- Body of a robot joint: holds motor and reducer, and carries the next link at right angles.
- Datum: joint axis, z = 0 at the output face, 0° toward the next link. Neighbouring links are 116 mm across.
- Output end: open, from z = 9, clear of the output link's screw heads. A PTFE ring closes the gap; it sits on 113.6 mm, up to z = 11.5.
- Reducer with end plate: 110 mm, seated at z = 43, twelve M4 on a 102 circle.
- Stator: 85 × 18, far end at z = 67; its 81 mm windings reach z = 72.
- Rear motor bearing: 42 × 7, from z = 73.5. Behind it a 42 mm brake clutch turns on the shaft, from z = 83.5.
- Sensor unit: seat at z = 85; three M3 at 68°, 205°, 338° and two 2 mm dowels at 10°, 160°, radius 43. Brake bush 12 × 10 at 150°, radius 30.
- Next link: face 70.5 from the axis, centred at z = 65.35; 88 spigot 6 long, ten M4 on a 102 circle, 30° apart with none toward the lid or the output. One M3 alignment screw from the lid side, 3.5 behind the face.
- Lid: plane through the axis at z = 103.35, rising 21° toward that face.
- Wires pass from the side opening to the lid, outside the motor. The motor's own leads come out at 90°, from z = 72.
- 150 N m peak, 290 N m in an emergency stop. IP54.
- 4,500 a year.

The shape is a hollow tee with a motor barrel inside it. At 4,500 a year a steel die pays, and milling from solid would waste most of the block. I cast it in A356 by gravity, which allows T6 treatment.

Behind the 11 mm side ring the cavity widens from 86 to about 108 mm, so no steel core could be drawn out. A sand core forms it.

The outer wall and the motor barrel are both 3.5 mm. Between them 9 mm stays free for wires, bridged by two 10 mm ribs on the side away from the next link. Two more ribs stiffen the barrel and end free in the side opening. The reducer's seat and the side ring are 11 mm thick, because both take M4 threads; those in the side ring are 8.5 mm deep.

Gear, stator and bearing bores step down from the output end, so they share one axis. The stator stops on a shoulder at z = 67 and the bearing on a lip of 39 mm bore. Machined faces carry 1.2 mm of stock. Paint covers the outside.

The model, in CadQuery:

```python
"""Large housing."""

from math import cos, hypot, radians, sin
import cadquery as cq

PITCH = {3: 0.5, 4: 0.7}
STOCK = 1.2  # on the machined faces of castings
SWELL = 0.4  # a housing's barrel stands proud of its port
REBATE = 1.2
PLATE_SCREWS, PLATE_DOWELS, PLATE_DOWEL, PLATE_DOWEL_SEAT = (68, 205, 338), (10, 160), 2, 4  # angles; size and depth
LEAD_NOTCH = 7.5
DECK_THREAD = 7.5

# z runs from the output face toward the lid; the side port faces +x
d, out, port, blend = 116, 65.35, 70.5, 8
rim_height, rim_slope = 38, 21  # lid, above the port's axis
pillar_angles = (45, 135, 225, 315)
screw, coupling_r, coupling_angles = 4, 51, (30, 60, 90, 120, 150, 210, 240, 270, 300, 330)
flange, mouth = 4, 9
wall, port_wall, rib, pilot_d, pilot = 3.5, 11, 10, 88, 6
gear_d, gear_screws, gear_r = 110, 12, 51
race_z, seat = 14.5, 43
motor_d, stack, winding, winding_d = 85, 18, 5, 81
bearing_d, bearing_width = 42, 7
clip, friction_d = 1.5, 42
brake_r, brake_angle, bush_d, bush = 30, 150, 12, 10
coupling_screw, gear_screw = 12, 35

r = d / 2
inner_r = r + SWELL - wall
rebate_end = mouth + 2.5
stack_top = seat + 1 + winding + stack
winding_top = stack_top + winding
rear_wall = winding_top + 1.5
rear_lip = rear_wall + bearing_width
clutch_floor = rear_lip + 2.5
deck = clutch_floor + 0.5 + clip
fixing_r = motor_d / 2 + wall - 3
coupling_depth = coupling_screw - flange + 0.5
gear_thread_depth = race_z + gear_screw - seat + 1.6 * PITCH[screw]

port_face = cq.Plane(origin=(port, 0, out), xDir=(0, 0, 1), normal=(1, 0, 0))
port_axis = cq.Plane(origin=(0, 0, out), xDir=(0, 0, 1), normal=(1, 0, 0))
slope = radians(rim_slope)
rim_plane = cq.Plane(origin=(0, 0, out + rim_height), xDir=(cos(slope), 0, sin(slope)), normal=(-sin(slope), 0, cos(slope)))


def level(z):
    return cq.Plane(origin=(0, 0, z), xDir=(1, 0, 0), normal=(0, 0, 1))


def circle_of(r, angles):
    return [(r * cos(radians(a)), r * sin(radians(a))) for a in angles]


def bored(plane, points, d, depth):
    """Holes down from a plane; a negative depth goes the other way."""
    return cq.Workplane(plane).pushPoints(points).circle(d / 2).extrude(-depth)


def tapped(plane, points, m, depth):
    """Blind threads, with the tap drill two pitches deeper."""
    drill_depth = depth + 2 * PITCH[m] * (1 if depth > 0 else -1)
    return bored(plane, points, m, depth).union(bored(plane, points, m - PITCH[m], drill_depth))


def turned(points):
    return cq.Workplane("XZ").polyline(points).close().revolve(360, (0, 0), (0, 1))


def housing_skin():
    """The outside of the casting: a barrel and its side port, blended."""
    return (
        cq.Workplane("XY")
        .cylinder(6 * out, r + SWELL)
        .rotate((0, 0, 0), (0, 0, 1), 180)
        .union(cq.Workplane(port_axis).circle(r).extrude(port))
        .edges("%BSPLINE")
        .fillet(blend)
        .cut(cq.Workplane(level(mouth)).rect(3 * d, 3 * d).extrude(-4 * out))
        .cut(cq.Workplane(rim_plane).rect(3 * d, 3 * d).extrude(4 * out))
    )


def housing_room():
    """What the sand core leaves: the room for gear and motor, and the wire way round the motor barrel to port and lid."""
    bulkhead = seat + port_wall
    barrel_r = motor_d / 2 + wall
    ribs = (
        cq.Workplane("XY")
        .polarArray(motor_d / 2 - rib / 2 + 20, pillar_angles[0], 360, len(pillar_angles))
        .slot2D(40 + rib, rib)
        .extrude(deck + STOCK)
    )
    metal = (
        cq.Workplane("XY")
        .circle(barrel_r)
        .extrude(deck + STOCK)
        .union(ribs)
        .edges("|Z")
        .filter(lambda e: abs(hypot(e.Center().x, e.Center().y) - barrel_r) < 0.01 and abs(e.Center().y) > 0.01)
        .fillet(2)
        .union(cq.Workplane("XY").circle(d).extrude(bulkhead))
        .edges(cq.selectors.BoxSelector((-90, -90, bulkhead - 1), (90, 90, bulkhead + 1), boundingbox=True))
        .fillet(1.5)
        .intersect(cq.Workplane("XY").circle(r + 1).extrude(deck + STOCK))
    )
    core = turned([
        (0, mouth - 10),
        (gear_d / 2 - STOCK, mouth - 10),
        (gear_d / 2 - STOCK, seat - STOCK),
        (motor_d / 2 - 1 - STOCK, seat - STOCK),
        (motor_d / 2 - 1 - STOCK, rear_wall - STOCK),
        (bearing_d / 2 - 1.5 - STOCK, rear_wall - STOCK),
        (bearing_d / 2 - 1.5 - STOCK, deck + 5),
        (0, deck + 5),
    ])
    return (
        cq.Workplane(level(bulkhead))
        .circle(inner_r)
        .extrude(out + r + 12 - bulkhead)
        .faces("<Z")
        .edges()
        .fillet(1.5)
        .union(cq.Workplane("YZ", origin=(0, 0, out)).ellipse(inner_r - 1, pilot_d / 2 + 0.5).extrude(port - port_wall))
        .union(cq.Workplane(port_face).workplane(offset=10).circle(pilot_d / 2 - STOCK).extrude(-(port_wall + 12)))
        .cut(metal)
        .union(core)
    )


def housing_bores():
    """The bores from the mouth inward: gear, stator, end windings, rear bearing, its lip."""
    gear, stator, windings, bearing = gear_d / 2, motor_d / 2 + 0.025, motor_d / 2 - 1, bearing_d / 2
    return turned([
        (0, mouth),
        (gear + 0.3, mouth),
        (gear, mouth + 0.3),
        (gear, seat),
        (stator + 0.3, seat),
        (stator, seat + 0.3),
        (stator, stack_top),
        (windings, stack_top),
        (windings, rear_wall),
        (bearing + 0.3, rear_wall),
        (bearing, rear_wall + 0.3),
        (bearing, rear_lip),
        (bearing - 1.5, rear_lip),
        (bearing - 1.5, clutch_floor + 0.5),
        (0, clutch_floor + 0.5),
    ])


centre = [(0, 0)]
gear_angles = [(k + 0.5) * 360 / gear_screws for k in range(gear_screws)]
lead_notch = (
    cq.Workplane(level(winding_top))
    .pushPoints([(0, winding_d / 2 - 1 + 3)])
    .slot2D(6 + LEAD_NOTCH, LEAD_NOTCH, 90)
    .extrude(deck - winding_top)
)

housing = (
    housing_skin()
    .cut(housing_room())
    .cut(housing_bores())
    .cut(cq.Workplane("XY").circle(r + 1.5).circle(r - REBATE).extrude(rebate_end))
    .cut(bored(level(deck), centre, 2 * inner_r - 2, -2))
    .cut(tapped(level(seat), circle_of(gear_r, gear_angles), screw, -gear_thread_depth))
    .cut(bored(level(deck), centre, friction_d + 2, deck - clutch_floor))
    .cut(tapped(level(deck), circle_of(fixing_r, PLATE_SCREWS), 3, DECK_THREAD))
    .cut(bored(level(deck), circle_of(fixing_r, PLATE_DOWELS), PLATE_DOWEL, PLATE_DOWEL_SEAT))
    .cut(bored(level(deck), circle_of(brake_r, [brake_angle]), bush_d, bush))
    .cut(lead_notch)
)

# The receiving side: pilot bore, threads, and the alignment screw's hole
spot = cq.Plane(origin=(port - pilot / 2 - 0.5, 0, out + r - 0.5), xDir=(1, 0, 0), normal=(0, 0, 1))
housing = (
    housing
    .cut(bored(port_face, centre, pilot_d, pilot + 1))
    .cut(cq.Workplane(obj=cq.Solid.makeCone(
        pilot_d / 2 + 0.3, pilot_d / 2, 0.3, cq.Vector(port, 0, out), cq.Vector(-1, 0, 0))))
    .cut(tapped(port_face, circle_of(coupling_r, coupling_angles), screw, coupling_depth))
    .cut(bored(spot, centre, 8, -10))
    .cut(bored(spot, centre, 3, r - pilot_d / 2))
)

result = housing
```
